Between a robot vacuum's fixed deck and its floating brush head, the suction path needs a sliding seal, 200,000 a year. The deck has an opening of 16 × 60 mm with 3.5 mm corners. Through it rises the head's spigot, about 14.7 × 58.7 mm, which moves 2 mm down and 4 mm up from its middle position. At the top of that stroke the head's flat roof comes within 0.6 mm of the deck's underside, where this seal is fixed. The head rests on the floor by its own weight alone, about 3 N, so friction must stay small. Its guide posts leave it about 0.2 mm of play to each side. Fine dust passes all the time.

A bellows or a foam ring would have to fit into 0.6 mm when the head is up, and foam would push the head down. A flat wiping lip avoids both. It is die cut from 0.2 mm rubber sheet, which leaves 0.4 mm at the tightest point.

Its opening is 14 × 58 mm, about 0.35 mm a side smaller than the spigot. That exceeds the head's play, so the rubber touches all round even when the head stands off centre; with an overlap of 0.15 mm, the play could open a gap of 0.05 mm on one side. 1 mm of lip stands free inside the deck's opening.

The lip has to be this thin for the head's sake. At 0.8 mm long and 0.5 mm thick, in rubber of 3 MPa, it would buckle only at about π²EI/4L² = 0.12 N/mm, or 17 N round the spigot's 142 mm. With a friction coefficient of 0.5 that is about 9 N of drag, three times the head's weight, and the head could hang in its seal. At 1 mm long and 0.2 mm thick, the same sum gives 0.005 N/mm, 0.7 N all round and about 0.4 N of drag. Suction bends this lip about 38 times as far as the stiff one: 5 kPa, about the most to expect from such a fan, would lift its free edge by qL⁴/8EI = 0.3 mm. But the spigot holds it bent by about 0.5 mm even on the side where the play leaves it loosest, so it stays in touch.

Outside the opening, 4 mm of rubber all round gives the adhesive its hold. Wear by dust is the open question, and a life test must answer it.

CAD program (CadQuery, mm):

```python
"""Throat lip."""

import cadquery as cq

THROAT = (-37.5, -21.5, -30, 30, 3.5)  # where the air goes up into the bin: sides and corner radius


def rect(x0, x1, y0, y1, r, grow=0):
    """A rectangle from its sides, with corner radius r."""
    return (
        cq.Sketch()
        .push([((x0 + x1) / 2, (y0 + y1) / 2)])
        .rect(x1 - x0 + 2 * grow, y1 - y0 + 2 * grow)
        .reset()
        .vertices()
        .fillet(r + grow)
    )


THROAT_LIP = (rect(*THROAT, 4), rect(*THROAT, -1), 0.2)  # rubber; it wipes the head's spigot, and is thin so that the head doesn't hang in it


def flat_piece(plan, opening, thick):
    piece = cq.Workplane("XY").placeSketch(plan).extrude(thick)
    return piece.cut(cq.Workplane("XY").placeSketch(opening).extrude(thick))


result = flat_piece(*THROAT_LIP)
```
